Two identical parts, one turned by 180 degrees, cage a lantern's clear plastic globe and steady it while it is tilted for cleaning. Heights count from the upper face of the globe plate's rim: each part has its feet in 2.1 mm holes at radius 37.7 mm, 148 degrees to either side of its highest point, and the two meet at the front and the back. The globe's barrel is widest, 48.7 mm in radius, at 48 mm up and must still pull out upwards; a frame tube 22 degrees to one side of the highest point has its inner face at radius 53.5 mm, 55 mm up. The lantern's bail, of 3 mm wire, swings down to the front or the back and must come to rest on one of the parts: its centre line then passes 48 mm up at a radius of about 59 mm, some 48 degrees from the highest point, on the tube's side. The lantern hangs outdoors and gets knocked, and 200,000 are needed a year.

The cage has to fit between globe and tube, a gap of about 5 mm, so I bend it from 2 mm wire. The material is cold-heading steel C10C, used hard-drawn so that a knock springs back, and it is painted after welding.

The wire rises from one foot, runs round the barrel just outside the globe, peaks about 57 mm up and comes down to the other foot. Its upper run is about as wide inside as the barrel, so the globe can be drawn out upwards.

At one crossing the wire runs about a wire's thickness further out than at the other. Two equal pieces can therefore lie on each other front and back, and one bending program makes both. They are resistance welded at the crossings, and the feet are tacked in their holes.

There is also a small outward kink beside the tube. It brings the wire's outside to a radius of 57 mm, where it stops the bail as it swings down and holds it clear of the globe. Each piece stops it on one side of the lantern.

The part in OpenSCAD (millimetres):

```openscad
// Guard, upright on the lantern's axis; z = 0 is the lantern's standing plane, RIM_Z below the upper face of the globe plate's rim.

$fn = 96;

RIM_Z = 89;
GUARD_WIRE = 2;
GUARD_END = 148;
GUARD_FOOT_R = 37.7;
GUARD = [  // [angle from its crest, r, z, bend radius]: kinked beside the tube, and lying on its twin where they cross at +90
    [-GUARD_END, GUARD_FOOT_R, RIM_Z - 2], [-GUARD_END, GUARD_FOOT_R, RIM_Z + 3, 2.5], [-137, 43.3, 95.5, 12], [-116, 48, 105, 40],
    [-92, 49.8, 117, 40], [-68, 50.8, 130, 36], [-53, 50.2, 135.5, 2.5], [-47, 57.5, 137, 2.2], [-41, 50.2, 140, 2.5], [-25, 51, 144, 38],
    [0, 51.2, 146.5, 42], [30, 51.7, 144.5, 44], [60, 52.5, 134.5, 44], [90, 53, 118, 44], [116, 49.2, 104.5, 40], [137, 43.3, 95.5, 12],
    [GUARD_END, GUARD_FOOT_R, RIM_Z + 3, 2.5], [GUARD_END, GUARD_FOOT_R, RIM_Z - 2]];
BEND_STEP = 2;  // degrees of bend per facet

function unit(v) = v / norm(v);

function polar(angle, r, z) = [r * cos(angle), r * sin(angle), z];

GUARD_PATH = [for (corner = GUARD) polar(corner[0], corner[1], corner[2])];

// Arc that rounds a corner, as [point, direction] pairs.
function bend(before, corner, after, radius) =
    let (
        way_in = unit(corner - before),
        way_out = unit(after - corner),
        turn = acos(way_in * way_out),
        inward = unit(way_out - way_in * cos(turn)),
        start = corner - way_in * radius * tan(turn / 2),
        steps = ceil(turn / BEND_STEP)
    )
    [for (i = [0:steps])
        let (a = turn * i / steps)
        [start + radius * (way_in * sin(a) + inward * (1 - cos(a))),
         way_in * cos(a) + inward * sin(a)]];

// Lines and arcs through the corners; the inner corners are rounded by their radius.
function rounded(points, radii) =
    let (last = len(points) - 1)
    concat(
        [[points[0], unit(points[1] - points[0])]],
        [for (i = [1:last - 1])
            each bend(points[i - 1], points[i], points[i + 1], radii[i])],
        [[points[last], unit(points[last] - points[last - 1])]]
    );

// Turns a side vector along with the path's direction, without twist.
function carried(side, from, to) =
    side - (from + to) * (side * to) / (1 + from * to);

// Round wire of diameter d along a path of [point, direction] pairs; side is square to the first direction.
module wire(path, d, side) {
    n = $fn;
    count = len(path);
    sides = [for (i = 0, s = side;
                  i < count;
                  i = i + 1, s = i < count ? carried(s, path[i - 1][1], path[i][1]) : s) s];
    points = [for (k = [0:count - 1])
        let (across = cross(path[k][1], sides[k]))
        for (j = [0:n - 1])
            path[k][0] + d / 2 * (sides[k] * cos(360 * j / n) + across * sin(360 * j / n))];
    skin = [for (k = [0:count - 2], j = [0:n - 1])
        let (next = (j + 1) % n)
        [k * n + j, (k + 1) * n + j, (k + 1) * n + next, k * n + next]];
    foot = [for (j = [0:n - 1]) j];
    end = [for (j = [n - 1:-1:0]) (count - 1) * n + j];

    polyhedron(points, concat([foot], skin, [end]), convexity = 6);
}

// the wire rises straight up from its foot
wire(rounded(GUARD_PATH, [for (corner = GUARD) corner[3]]), GUARD_WIRE, [1, 0, 0]);
```
